Two tall capacitors stand on a circuit board, held only by their solder joints, and parcel knocks of 15 g pull on them with 27 N in all. A metal bar, 34 mm wide, crosses above them, its underside 55 mm from the board. Please design what fills the space between.

Both capacitors are nominally 50 mm high, but each may be 1 mm off. One is a block, 35 mm wide and 57.5 mm long in the bar's direction. The other is a 35 mm can, centred 51 mm from the block's centre. The can has a safety vent in the middle of its top; leave a 15 mm circle open there. The bar has an 18 mm hole over the vent. The bar's posts stand 35 mm beyond the block's centre and 25 mm beyond the can's. We need 1,000 a year.

The gap is 5 mm, give or take 1, and differs between the two capacitors, so the filler must be soft. Self-adhesive foam 8 mm thick is squeezed to 5 mm. With a capacitor 1 mm low or high it is still squeezed, to 6 or 4 mm. It therefore presses on both, and neither can start to rattle.

The pad is 34 mm wide and 97.3 mm long, from the far end of the block to the far side of the can, and so stays clear of both posts. Its corners are rounded by 5 mm. An 18 mm hole over the can's centre leaves the vent open.

The outline and one round hole suit a steel-rule die. The adhesive face sticks to the bar, so that pad and bar go on together.

The part in CadQuery (millimetres):

```python
"""Capacitor pad. Soft foam, drawn at its free thickness, that takes up the capacitors' scatter in height."""

import cadquery as cq

FILM_CAP_Y = -50
CAN_Y = 1
FILM_CAP = (35, 57.5)
CAN_D = 35
CLAMP_W = 34
CLAMP_VENT = 18
FOAM_T = 8

first, last = FILM_CAP_Y - FILM_CAP[1] / 2, CAN_Y + CAN_D / 2
pad = (
    cq.Workplane("XY")
    .center(0, (first + last) / 2)
    .rect(CLAMP_W, last - first)
    .extrude(FOAM_T)
    .edges("|Z")
    .fillet(5)
    .cut(cq.Workplane("XY").center(0, CAN_Y).circle(CLAMP_VENT / 2).extrude(FOAM_T))
)

result = pad
```
